An adhesive cartridge is emptied by a driven block that pushes two pistons at once, each through one of these parts and a disc at its end.

- Datum: the block's underside. It has an M8 thread 16 mm deep for each part.
- At rest the cartridge's pistons lie 224 mm below the datum. A disc 13.5 mm thick, threaded M8 right through, goes between part and piston with 0.5 mm to spare.
- The part follows its disc up to 155 mm down into the barrel. The narrower barrel has a bore of 19 mm, and one design should serve both.
- Thrust: 2 kN in all, which a jammed piston could put on one part alone.
- The lower end has no guide except the piston.
- Adhesive may drip on it and is wiped off with solvent.
- Yearly need: 240.

This is a column with a free lower end, so buckling sets the diameter. Over 223.5 mm to the disc's face, an 8 mm bar would buckle at about 1.9 kN, below the load. A 14 mm bar holds about 18 kN, nine times the load, and still has 2.5 mm of room all round in the narrow barrel.

Bright stainless 303 bar at 14 mm keeps its drawn surface, which wipes clean. Only the ends are turned.

The length between shoulders is 224 - 13.5 - 0.5 = 210 mm. Each end steps down to an M8 stud, 14 mm long for the block and 12 mm for the disc, so the lower one stays 1.5 mm inside the disc's face. A 2 mm relief behind each thread lets the shoulder seat fully. Thrust then passes through the shoulders, at about 2,000 / 104 mm² = 19 MPa, and the threads only hold the parts together.

The part in OpenSCAD (millimetres):

```openscad
// Push rod. It stands upright on the z axis, and the block's underside, the brief's datum, is at z = 398.

$fn = 96;

PUSHER_Z = [398, 449];
ROD_D = 14;
ROD_FOOT = 188;
STUD_D = 8;
PITCH = 1.25;

function reversed(points) = [for (i = [len(points) - 1 : -1 : 0]) points[i]];

// Corners [radius, z] of a threaded end from its shoulder at root, with relief and lead-in; length is signed.
function stud(d, root, length) =
    let (way = sign(length), core = d / 2 - 0.7 * PITCH)
    [
        [core, root],
        [core, root + way * 2],
        [d / 2, root + way * 2],
        [d / 2, root + length - way * 0.8],
        [d / 2 - 0.8, root + length],
        [0, root + length]
    ];

module push_rod() {
    rotate_extrude()
        polygon(concat(
            reversed(stud(STUD_D, ROD_FOOT, -12)),
            [[ROD_D / 2, ROD_FOOT], [ROD_D / 2, PUSHER_Z[0]]],
            stud(STUD_D, PUSHER_Z[0], 14)
        ));
}

push_rod();
```
